On top of a camera crawler sits the housing for its main board. It also closes the battery hatch below it.

Datum: the deck, at the crawler's middle; y runs back.
- Hatch: x ±29, y -25 to 50. M2.5 threads beside it at x ±37.2, y -17 and 43. Foam under this part pushes up from the battery.
- Board: 62 x 52 x 1.6, centred at y 15.5, holes for 2.2 mm screws at ±27, ±22. It has solder joints below and warms up in use.
- Leads come up from the body at y -15 and 46, with plugs already on.
- More leads come from the camera in front, and must be laid in without threading their plugs.
- Rear face: a snap-in switch, cut-out 8.8 x 13.7 in a 2 mm panel; a charging socket with M8 thread; and sight of a pilot lamp on the board at x -21.5, z 9.
- A removable lid, with M2.5 screws at x ±29.8, y -16.5 and 47.5.
- The camera's fork stands ahead of y -32.

Expect drips. One a crawler, 100 a year.

The switch snaps into a 2 mm panel, so all walls are 2 mm. The box is 69 x 75 x 26.5, printed in PETG on its flange, with no mould to pay for.

The flange, 80 mm square and 1.5 thick, covers the hatch all round and carries the four deck screws outside the walls. The floor is 2.5 mm, with two slots of 20 x 9 for the plugs.

Four posts, 5.4 mm across, hold the board 6 mm above the deck, clear of its solder joints. Heat leaves through two rows of five 3 mm holes in each side wall. They face sideways, so falling drips mostly pass them.

The front wall has a notch 18 wide and 4 deep at its top edge. The camera's leads are laid in there and the lid covers it. Posts in the corners take heat-set inserts for the lid. The rear wall has the switch's cut-out, an 8.2 mm hole for the socket and a 3 mm hole for the lamp.

CAD program (build123d, mm):

```python
"""Top box."""

import math
from build123d import *

PILOT = 1.8
INSERT_D = 3.5
INSERT_HOLE = 6
BOX_W = 69
BOX_L = 75
BOX_H = 26.5
BOX_R = 7
BOX_Y = 15.5
BOX_WALL = 2
BASE_SIZE, BASE_T, BASE_R, BASE_Y = 80, 1.5, 6, 13
BASE_SCREWS = [(sx * 37.2, BASE_Y + sy * 30) for sx in (-1, 1) for sy in (-1, 1)]
LID_SCREWS = [(sx * 29.8, BOX_Y + sy * 32) for sx in (-1, 1) for sy in (-1, 1)]
VENT_PITCH, VENT_Z, VENT_D = 10, 11.2, 3
BOX_FRONT, BOX_REAR = BOX_Y - BOX_L / 2, BOX_Y + BOX_L / 2
BOX_FLOOR = 2.5
PILOT_LAMP_X = -21.5  # the pilot lamp shines through the back wall
SWITCH_X, JACK_X, PANEL_Z = 16.5, -16.5, 16  # main switch and charging socket, in the back wall
SWITCH_CUT = (8.8, 13.7)
JACK_HOLE = 8.2
SLOT_W, SLOT_L, SLOT_YS = 20, 9, (-15, 46)  # ways from the body, wide enough for the plugs
GATE_W, GATE_H = 18, 4  # the camera's leads are laid into this notch in the front wall, under the lid
BOARD_Z = 6
BOARD_HOLES = [(sx * 27, sy * 22) for sx in (-1, 1) for sy in (-1, 1)]


def at_y(y):
    """The plane at y, with x and z as its axes. It extrudes toward the front."""
    return Plane.XZ.offset(-y)


def discs(plane, points, d):
    with BuildSketch(plane) as sketch:
        with Locations(*points):
            Circle(d / 2)
    return sketch.sketch


def box_room(play=0):
    """The inside of the box, between its four corner posts."""
    with BuildSketch() as room:
        with Locations((0, BOX_Y)):
            Rectangle(BOX_W - 2 * (BOX_WALL + play), BOX_L - 2 * (BOX_WALL + play))
        with Locations(*[(x + math.copysign(4, x), y + math.copysign(4, y - BOX_Y)) for x, y in LID_SCREWS]):
            RectangleRounded(15.6 + 2 * play, 15.6 + 2 * play, 3.8 + play, mode=Mode.SUBTRACT)
    return room.sketch


with BuildPart() as box:
    with BuildSketch():
        with Locations((0, BASE_Y)):
            RectangleRounded(BASE_SIZE, BASE_SIZE, BASE_R)
        with Locations(*BASE_SCREWS):
            Circle(1.4, mode=Mode.SUBTRACT)
    extrude(amount=BASE_T)
    with BuildSketch():
        with Locations((0, BOX_Y)):
            RectangleRounded(BOX_W, BOX_L, BOX_R)
        add(box_room(), mode=Mode.SUBTRACT)
    extrude(amount=BOX_H)
    extrude(box_room(), amount=BOX_FLOOR)
    extrude(discs(Plane.XY.offset(BOX_H), LID_SCREWS, INSERT_D), amount=-INSERT_HOLE, mode=Mode.SUBTRACT)
    with BuildSketch():
        with Locations(*[(0, y) for y in SLOT_YS]):
            RectangleRounded(SLOT_W, SLOT_L, 2)
    extrude(amount=BOX_FLOOR, mode=Mode.SUBTRACT)
    with BuildSketch(Plane.YZ):
        with Locations((BASE_Y, VENT_Z)):
            with GridLocations(VENT_PITCH, VENT_PITCH, 5, 2):
                Circle(VENT_D / 2)
    extrude(amount=BOX_W / 2, both=True, mode=Mode.SUBTRACT)
    posts = [(x, y + BOX_Y) for x, y in BOARD_HOLES]
    extrude(discs(Plane.XY, posts, 5.4), amount=BOARD_Z)
    extrude(discs(Plane.XY, posts, PILOT), amount=BOARD_Z, mode=Mode.SUBTRACT)
    with BuildSketch(at_y(BOX_REAR)):
        with Locations((PILOT_LAMP_X, BOARD_Z + 3)):
            Circle(1.5)
        with Locations((SWITCH_X, PANEL_Z)):
            Rectangle(*SWITCH_CUT)
        with Locations((JACK_X, PANEL_Z)):
            Circle(JACK_HOLE / 2)
    extrude(amount=BOX_WALL, mode=Mode.SUBTRACT)
    with BuildSketch(at_y(BOX_FRONT)):
        with Locations((0, BOX_H)):
            RectangleRounded(GATE_W, 2 * GATE_H, 1)
    extrude(amount=-BOX_WALL, mode=Mode.SUBTRACT)

result = box.part
```
